A capillary carries dilute nitric acid samples along a 650 mm run from a valve to a glass nebulizer, at 3 bar and 5 to 60 °C, holding less than 45 µL and losing less than 2.5 bar with water at 1 mL/min and 20 °C. Measured back from the wet floor of the line's PTFE socket, which slips on the nebulizer's glass arm, it passes a seat 2.45 mm across and 0.8 mm deep, a gripping land 1.5 mm across and 4 mm long, and a 1.65 mm hole that ends 11 mm from the floor; it must end flush with that floor and not pull out. Its other end is flush with the face of a ferrule bored 1.6 mm, whose fitting covers the last 24.7 mm, and the line, of which 3,000 a year are needed, is packed in a 100 x 150 mm pouch.

Volume and pressure loss pull the bore in opposite directions. At 0.25 mm and 751 mm long, which leaves 100 mm of slack, the tube holds 37 µL and loses 1.3 bar. A 0.30 mm bore would hold 53 µL, and a 0.20 mm bore would lose 3.2 bar.

The outside is the stock 1/16 inch size, 1.59 mm: it slips through the ferrule and is 0.09 mm tight in the land. I choose PFA because it withstands the acid and can be formed hot. A flange of 2.5 x 0.8 mm fills the seat flush with the floor, 0.05 mm tight, and bears on the step behind it when the tube is pulled.

The tube is set in a coil of oval turns, with bend radii of 25.5 mm and more, so that it lies in the pouch. Both ends stay straight, for 15 mm at the socket and 28.7 mm at the fitting, which is 4 mm beyond what each covers.

The model, in FreeCAD:

```python
"""Tube. Its flange is flush with the socket's floor, its other end with the ferrule's face.

The socket's floor is at tube_start, not at the origin; tube_start's own z, not the model's, runs from there back through the socket.
"""

import FreeCAD as App
import Part
from FreeCAD import Vector

TUBE_D = 1.59
TUBE_BORE = 0.25
LAND_D = 1.5  # where the socket grips the tube and seals on it
FLANGE_D, FLANGE_T = 2.5, 0.8  # hot-formed on the tube, and pressed into the socket's floor
SOCKET_AT, SOCKET_LEAN = Vector(-36, 2.3, 100.2), 9
STRAIGHT = 4  # behind socket and cap
TWIST = 1.6  # at each side of the coil, so that a turn lies beside the last
OVAL_RADII = [(27.5, 49.5), (25.5, 55.5)]  # at the ends and at the sides of each turn
LEAD_IN = [(0, 24, 157), (0, 25, 51), (0, 50, 30)]  # arcs: twist, angle, radius
LEAD_OUT = [(0, 50, 30), (0, 25, 46), (0, 26, 151)]
SOCKET_L = 23.5
ARM_DEPTH = 12.5
FLOOR = SOCKET_L - ARM_DEPTH
THREAD_L = 8.3
NOSE_L = 1.2
SCREW_L = THREAD_L + NOSE_L
CAP_L = 11.3
FERRULE_T = 3.2
NECK_L = 0.7
FACE = SCREW_L + NECK_L + FERRULE_T

X, Y, Z = Vector(1, 0, 0), Vector(0, 1, 0), Vector(0, 0, 1)


def shift(vector):
    return App.Placement(vector, App.Rotation())


def turn(axis, angle):
    return App.Placement(Vector(), App.Rotation(axis, angle))


def point(place, z, y=0):
    return place.multVec(Vector(0, y, z))


def oval(end_r, side_r):
    """The arcs of one turn of the coil, from its lowest point."""
    side = [(0, 40, side_r), (TWIST, 40, side_r)]
    return [(0, 50, end_r), *side, (0, 100, end_r), *side, (0, 50, end_r)]


def stations(place):
    """Start, middle and end of each arc of the coil: z runs along the tube, x to the arc's centre."""
    for twist, angle, r in BENDS:
        centre = place * turn(Z, twist) * shift(X * r)
        arc = [centre * turn(Y, a) * shift(X * -r) for a in (0, angle / 2, angle)]
        yield arc
        place = arc[-1]


BENDS = [*LEAD_IN, *(arc for radii in OVAL_RADII for arc in oval(*radii)), *LEAD_OUT]
FEED_IN = FLOOR + STRAIGHT
socket_place = shift(SOCKET_AT) * turn(Z, -TWIST / 2) * turn(Y, SOCKET_LEAN)
tube_start = socket_place * shift(Z * FLOOR) * turn(X, 180)
coil = list(stations(tube_start * shift(Z * FEED_IN)))
fitting_place = coil[-1][-1] * shift(Z * (STRAIGHT + CAP_L))


def plain_tube(proud=0):
    """The coil with square ends. Proud is extra length at the socket's end, to form the flange from; the finished tube has none."""
    start = tube_start * shift(Z * -proud)
    edges = [Part.LineSegment(start.Base, coil[0][0].Base).toShape()]
    for arc in coil:
        edges.append(Part.Arc(*[place.Base for place in arc]).toShape())
    edges.append(Part.LineSegment(coil[-1][-1].Base, point(fitting_place, FACE)).toShape())
    path = Part.Wire(edges)

    def sweep(radius):
        circle = Part.Circle(start.Base, start.Rotation.multVec(Z), radius)
        return path.makePipeShell([Part.Wire([circle.toShape()])], True, False)

    return sweep(TUBE_D / 2).cut(sweep(TUBE_BORE / 2))


flange = Part.makeCylinder(FLANGE_D / 2, FLANGE_T).cut(Part.makeCylinder(LAND_D / 2, FLANGE_T))
flange.Placement = tube_start
tube = plain_tube().fuse(flange).removeSplitter()

result = tube
Part.show(result)
```
